The lid closes the top and back of the electrics box on a mower, and carries its controls. x is from the middle, y back from the box's front face, z up from its underside.

- Box: 573.9 wide; 161 deep and 182 high to the lid's outer faces. Its ends are cut at 45 degrees at the top rear, 72 mm off each way.
- Two hinges at x ±176, axis at y -4.5, z 188; M5 screws from below at 13 mm either side, y 19.5. It opens 110 degrees.
- M6 threads in the box: in both ends at y 26, z 166; in the back at x 0, z 13.
- On top, at y 53: 22 mm stop button at x 0, M12 aerial at x -96.
- On the slope's middle line: voltmeter 48 x 26 at x -85, rocker 12.7 x 19 at -140, 22 mm switches at -190 and -240.
- A foam strip seals the front edge.
- Rain; 600 a year.

Top, slope and back follow the box's ends, so one blank with two 45 degree bends covers all three without a seam above the electrics. DC01 sheet of 1.52 mm folds cleanly and takes powder coat.

Narrow side edges lap over the box's ends with 0.8 mm of play a side, which makes the lid 578.6 mm wide. They shed rain and stiffen the sheet. Along the top the edge is 26 mm deep, because the side bolts pass through it 16 mm below the top; elsewhere 11.5 mm is enough. The edges stop 2.5 mm short of each 45 degree bend, and taper from 6 mm depth on, to make room for each other when it is folded. They are therefore bent first, and the two long bends last. As drawn, the folded edges are only 0.03 mm apart, which is less than the powder coat and the tolerance of the bends, so they will collide. Before the lid is made, the 2.5 mm must become 3 mm, which leaves a gap of 0.95 mm.

The front edge overhangs the box by 1.5 mm and has no flange, which keeps it clear of the hinges. Round switch holes are 22.3 mm, and the snap-in cut-outs are 0.2 mm over size.

The model, in build123d:

```python
"""Lid. Top, sloping switch panel and back in one blank, with narrow edges that lap over the ends of the box. Here the box's front face is at y = 300 and its underside at z = 240."""

from math import pi, sqrt, tan
from build123d import *

THIN = 1.52
THICK = 3.04
THIN_R = 1.6
THIN_BEND = THIN + THIN_R
CLEAR = {3: 3.4, 4: 4.5, 5: 5.5, 6: 6.6, 8: 9, 10: 11, 12: 13.5}  # ISO 273 clearance holes
SIDES = (-1, 1)
WALL_X = 290
WALL_IN = WALL_X - THICK
BOX_Y, BOX_Z, BOX_CHAMFER = (300, 461), (240, 422), 72
LID_EDGE = 11.5
LID_TOP_EDGE = 26
LID_BOLT = (326, 406)
LID_SCREW_Z = 253
LID_PLAY = 0.8
HINGE_X = 176
HINGE_Y = 295.5
HINGE_BOLT = 5
HINGE_HOLE_X = 13
HINGE_SCREW_Y = 24
AERIAL_AT = (-96, 353)
AERIAL_STUD = (12, 12)
STOP_Y, PANEL_HOLE, METER_X, ROCKER_X, POWER_X, START_X = 353, 22.3, -85, -140, -190, -240  # IEC 60947-5-1 holes
METER, ROCKER = (48, 26), (19, 12.7)


def side_view(x=0.0):
    """Sketches in (y, z); extrudes toward +x."""
    return Plane.YZ.offset(x)


def front_view(y=0.0):
    """Sketches in (x, z); extrudes toward -y."""
    return Plane.XZ.offset(-y)


def top_view(z=0.0):
    return Plane.XY.offset(z)


def outline(plane, corners):
    """A polygon; a third number rounds that corner."""
    area = sum(a[0] * b[1] - a[1] * b[0] for a, b in zip(corners, [*corners[1:], corners[0]]))
    with BuildSketch(plane) as sketch:
        Polygon(*[c[:2] for c in corners[::1 if area > 0 else -1]], align=None)
        for corner in corners:
            if len(corner) > 2:
                fillet(sketch.vertices().sort_by_distance(corner[:2])[0], corner[2])
    return sketch.sketch


def bent(plane, path, t, r):
    """The section of bent sheet: path follows one face through its sharp corners, and the metal lies on its left."""
    ways = [(Vector(b) - Vector(a)).normalized() for a, b in zip(path, path[1:])]
    near, far = [], []
    for point, before, after in zip(path, [ways[0], *ways], [*ways, ways[-1]]):
        turn = before.cross(after).Z
        across = Vector(point) + Vector(0, 0, 1).cross(before + after) * (t / (1 + before.dot(after)))
        radii = [(), ()] if abs(turn) < 1e-6 else [(r + t,), (r,)] if turn > 0 else [(r,), (r + t,)]
        near.append((*point, *radii[0]))
        far.append((across.X, across.Y, *radii[1]))
    return outline(plane, near + far[::-1])


def holes(plane, d, points):
    with BuildSketch(plane) as sketch:
        with Locations(*points):
            Circle(d / 2)
    return sketch.sketch


def pad(plane, size, at=(0, 0), r=0.0):
    """A rectangle about a point, with rounded corners if r is given."""
    with BuildSketch(plane) as sketch:
        with Locations(*(at if isinstance(at, list) else [at])):
            RectangleRounded(*size, r) if r else Rectangle(*size)
    return sketch.sketch


HINGE_HOLES = [s * HINGE_X + e * HINGE_HOLE_X for s in SIDES for e in SIDES]
PANEL = Plane((0, BOX_Y[1] - BOX_CHAMFER / 2, BOX_Z[1] - BOX_CHAMFER / 2), x_dir=(1, 0, 0), z_dir=(0, 1, 1))
PANEL_LENGTH = BOX_CHAMFER * sqrt(2)

(front, back), (low, top) = BOX_Y, BOX_Z
outer = WALL_IN + LID_PLAY + THIN
inner, mitre = outer - THIN_BEND, 2.5
facets = [(Plane((0, front - THIN, top), x_dir=(1, 0, 0), z_dir=(0, 1, 0)), back - BOX_CHAMFER - front + THIN, LID_TOP_EDGE, 0, 1),
          (Plane((0, back - BOX_CHAMFER, top), x_dir=(1, 0, 0), z_dir=(0, 1, -1)), PANEL_LENGTH, LID_EDGE, 1, 1),
          (Plane((0, back, top - BOX_CHAMFER), x_dir=(1, 0, 0), z_dir=(0, 0, -1)), top - BOX_CHAMFER - low, LID_EDGE, 1, 0)]
with BuildPart() as lid:
    extrude(bent(side_view(), [(back, low), (back, top - BOX_CHAMFER), (back - BOX_CHAMFER, top), (front - THIN, top)], THIN, THIN_R), inner, both=True)
    for facet, length, edge, first, last in facets:  # in a facet's plane, y points into the box
        start, stop = first * mitre, length - last * mitre
        for s in SIDES:
            corner = [(s * (inner - 2), 0), (s * outer, 0), (s * outer, THIN_BEND + 1)]
            extrude(bent(facet.offset(start), corner[::s], THIN, THIN_R), stop - start)
            flank = Plane(facet.from_local_coords((s * outer, 0, 0)), x_dir=facet.y_dir, z_dir=(1, 0, 0))
            taper = (edge - 6) * tan(pi / 8)
            extrude(outline(flank, [(THIN_BEND, start), (6, start), (edge, start + first * taper), (edge, stop - last * taper), (6, stop), (THIN_BEND, stop)]), -s * THIN)
    extrude(holes(side_view(), CLEAR[6], [LID_BOLT]), outer, both=True, mode=Mode.SUBTRACT)
    extrude(holes(front_view(back), CLEAR[6], [(0, LID_SCREW_Z)]), THIN, mode=Mode.SUBTRACT)
    for d, points in ((PANEL_HOLE, [(0, STOP_Y)]), (AERIAL_STUD[0] + 0.3, [AERIAL_AT]), (CLEAR[HINGE_BOLT], [(x, HINGE_Y + HINGE_SCREW_Y) for x in HINGE_HOLES])):
        extrude(holes(top_view(top), d, points), -THIN, mode=Mode.SUBTRACT)
    extrude(holes(PANEL, PANEL_HOLE, [(POWER_X, 0), (START_X, 0)]), -THIN, mode=Mode.SUBTRACT)
    extrude(pad(PANEL, (METER[0] + 0.2, METER[1] + 0.2), (METER_X, 0)), -THIN, mode=Mode.SUBTRACT)
    extrude(pad(PANEL, (ROCKER[1] + 0.2, ROCKER[0] + 0.2), (ROCKER_X, 0)), -THIN, mode=Mode.SUBTRACT)

result = lid.part
```
